- Holds the exchangeable tip of a dental syringe in its head and leads air into it.
- Datum: floor of the head's socket; heights run to the tip.
- Socket: air gallery 7.3 mm across to 1.5, thread M7 x 0.5 to 5.2, seal bore 7.2 to 6.5, O-ring 5.5 x 1.
- Below the floor an O-ring, 3.35 mm outside, seals a 1.7 mm water tube on the axis; it needs backing.
- Tip: 3.7 mm tube, domed end at 2.0; O-ring 3.5 x 1 round it; locking groove at 12.3 for three 2 mm balls, which must not fall inward when the tip is out.
- Collar outside: locking bore 7.2, guide bore 9.1 from 14.1 to 16.3, pushed upward by a spring of 7.5 mm bore; it stops on this part.
- Loads: 30 N pull on the tip; 5 N sideways at height 86.
- Removable with hand tools.
- 5,000 a year.

This is a wet, visible and finely threaded part, so it is polished stainless 303, turned from both ends.

The body is 7 mm across, so the collar passes over the thread and stops under a 9 mm nose. The nose has a 4.05 mm hexagon socket for a 4 mm key. The tip's bore is 3.9 mm, and its drill cone seats the tip's dome.

At the foot an unbroken lip with a 1.85 mm hole guides the water tube and backs the ring below. Two 1 mm holes above it let the air in.

The ball pockets are 2.1 mm, drilled from outside. The drill's point leaves lips that narrow the opening to about 1.6 mm, too little for a 2 mm ball.

Both ring grooves give 20 percent squeeze and leave 0.85 mm of wall. The outer one is the weakest section: 5 N at 81 mm on 13 mm³ makes 31 MPa.

The part in FreeCAD (millimetres):

```python
"""Adapter; z = 0 is 23.7 mm below the floor of the head's socket, and z runs to the tip."""

import math
import FreeCAD as App
import Part
from FreeCAD import Vector

DRILL_CONE = math.tan(math.radians(31))  # rise of a 118 degree point over its radius
BREAK = 0.2
HEAD_LENGTH = 30.5
SOCKET_D = 7
SOCKET_FLOOR = 23.7
SOCKET_SEAL_DEPTH = 1.6
GALLERY = 1.5
GROOVE = 1.3  # for O-rings of 1 mm cord
THREAD_TOP, THREAD_END = HEAD_LENGTH - SOCKET_SEAL_DEPTH, SOCKET_FLOOR + GALLERY
ADAPTER_TOP, NOSE_D, NOSE_TOP_D = 41.3, 9, 5.2
NOSE_UNDER, ADAPTER_ROOT_D, FOOT_D, FOOT_TOP = 37.8, 5.6, 6, THREAD_END + 0.1  # the foot seats on the socket's floor
ADAPTER_BORE = 3.9  # takes tips of 3.56 to 3.81
LIP_D, LIP = 1.85, 0.7  # the unbroken lip guides the water stub and backs the separating ring
AIR_ROOM_D, AIR_PORT_D, AIR_PORT_Z = 2.5, 1, SOCKET_FLOOR + 1  # the air enters above the lip
KEY, KEY_DEPTH, KEY_PILOT_D, KEY_PILOT_DEPTH = 4.05, 3, 4.1, 3.7  # for a 4 mm or 5/32 inch hexagon key; tightened to 2 N m
SHANK_GROOVE_D, SHANK_GROOVE = 5.3, 32
BALL_Z = 36
BALL_ANGLES = (90, 210, 330)
BALL_POCKET_D = 2.1
BALL_POCKET_APEX = 1.3
COLLAR_TOP = 40
ADAPTER_OUTLINE = [(0, SOCKET_FLOOR), (FOOT_D, SOCKET_FLOOR), (FOOT_D, FOOT_TOP), (SOCKET_D - 0.6, FOOT_TOP),
                   (SOCKET_D, FOOT_TOP + 0.3), (SOCKET_D, NOSE_UNDER), (NOSE_D, NOSE_UNDER), (NOSE_D, COLLAR_TOP),
                   (NOSE_TOP_D, ADAPTER_TOP), (0, ADAPTER_TOP)]
TIP_D = 3.7
TIP_FOOT = SOCKET_FLOOR + 2
TIP_ROUND_R, TIP_ROUND_LENGTH = 1.5, 1.05
TIP_END_D = TIP_D - 2 * (TIP_ROUND_R - math.sqrt(TIP_ROUND_R**2 - TIP_ROUND_LENGTH**2))
BORE_FLOOR = TIP_FOOT + (ADAPTER_BORE - TIP_END_D) / 2 * DRILL_CONE  # the tip bottoms in the drill's cone

ORIGIN = Vector(0, 0, 0)
Y_AXIS = Vector(0, 1, 0)
Z_AXIS = Vector(0, 0, 1)


def turned(outline):
    """The outline of (diameter, z) points, revolved about z."""
    points = [Vector(d / 2, 0, z) for d, z in outline]
    return Part.Face(Part.makePolygon(points + points[:1])).revolve(ORIGIN, Z_AXIS, 360)


def groove(root_d, rim_d, start, width=GROOVE):
    return turned([(root_d, start), (rim_d, start), (rim_d, start + width), (root_d, start + width)])


def drilled(d, mouth, end):
    """A hole from z = mouth to z = end, with the drill's point beyond it."""
    point = end + math.copysign(d / 2 * DRILL_CONE, end - mouth)
    return turned([(0, mouth), (d, mouth), (d, end), (0, point)])


pocket = (
    drilled(BALL_POCKET_D, SOCKET_D, BALL_POCKET_APEX + BALL_POCKET_D / 2 * DRILL_CONE)
    .rotated(ORIGIN, Y_AXIS, 90)
    .translated(Vector(0, 0, BALL_Z))
)
lip_hole = Part.makeCylinder(LIP_D / 2, ADAPTER_TOP)
key_radius = KEY / 2 / math.cos(math.radians(30))
key_corners = [
    Vector(key_radius * math.cos(math.radians(a)), key_radius * math.sin(math.radians(a)), ADAPTER_TOP)
    for a in range(0, 360, 60)
]
key_socket = Part.Face(Part.makePolygon(key_corners + key_corners[:1])).extrude(Vector(0, 0, -KEY_DEPTH))
air_port = Part.makeCylinder(AIR_PORT_D / 2, 2 * SOCKET_D, Vector(-SOCKET_D, 0, AIR_PORT_Z), Vector(1, 0, 0))

adapter = turned(ADAPTER_OUTLINE)
nose_rims = [
    e for e in adapter.Edges
    if isinstance(e.Curve, Part.Circle) and abs(e.Curve.Radius - NOSE_D / 2) < 1e-6
]
adapter = adapter.makeFillet(BREAK, [min(nose_rims, key=lambda e: e.CenterOfMass.z)])
for tool in (
    groove(ADAPTER_ROOT_D, SOCKET_D, THREAD_TOP),
    lip_hole,
    drilled(AIR_ROOM_D, ADAPTER_TOP, SOCKET_FLOOR + LIP),
    drilled(ADAPTER_BORE, ADAPTER_TOP, BORE_FLOOR),
    drilled(KEY_PILOT_D, ADAPTER_TOP, ADAPTER_TOP - KEY_PILOT_DEPTH),
    groove(LIP_D, SHANK_GROOVE_D, SHANK_GROOVE),
    key_socket,
):
    adapter = adapter.cut(tool)
for angle in BALL_ANGLES:
    adapter = adapter.cut(pocket.rotated(ORIGIN, Z_AXIS, angle))
adapter = adapter.cut(air_port)

result = adapter.removeSplitter()
Part.show(result)
```
